An enclosed conductor rail runs along the top tube of an overhead lattice bridge in a damp feed kitchen. This part carries the rail at one point.

- The tube is 70 mm square with 6 mm corner radii. Its flat back face is the datum; heights are from the tube's middle.
- The rail's hanger has an upright tab, 4 mm thick and 30 mm wide, with a 9 mm hole for an M8 × 16 screw. The hole's axis runs along the bridge, 110 mm behind the datum and level with the tube's middle.
- The tab is screwed on from one side, by one person on a ladder.
- Load: 25 N of weight, plus an allowance of 50 N along the bridge from the current collector's drag.
- 750 a year.

The loads are tiny, so the thread and the weld decide the shape. I cut a flat plate of S235 by laser and weld it upright to the tube. It is galvanised together with the bridge, which suits the damp air. The M8 thread is tapped after the zinc bath, which would otherwise clog it.

The plate is 12 mm thick. The M8 × 16 screw passes the 4 mm tab and finds a full 12 mm of thread, so no nut is needed. The 50 N of drag acts on the weak axis: 50 × 110 = 5,500 N mm on a foot of 52 × 12 mm gives about 4 MPa.

The foot is 52 mm high and so stays on the tube's 58 mm flat, clear of the rounded corners. The plate tapers to 44 mm at its free end, which leaves 22 mm from the hole's centre to each nearby edge.

The part in CadQuery (millimetres):

```python
"""Conductor bracket.

The origin is on the hole's axis: the tube's back face is x = -110, y is up from the tube's middle, and z runs along the bridge.
"""

import cadquery as cq

PLATE_T = 12
CHORD = (70, 70, 3)
CHORD_Y = -145
CHORD_BACK = CHORD_Y + CHORD[0] / 2

result = (
    cq.Workplane("XY")
    .polyline([(CHORD_BACK, -26), (22, -22), (22, 22), (CHORD_BACK, 26)])
    .close()
    .moveTo(0, 0)
    .circle(8 / 2)
    .extrude(PLATE_T)
)
```
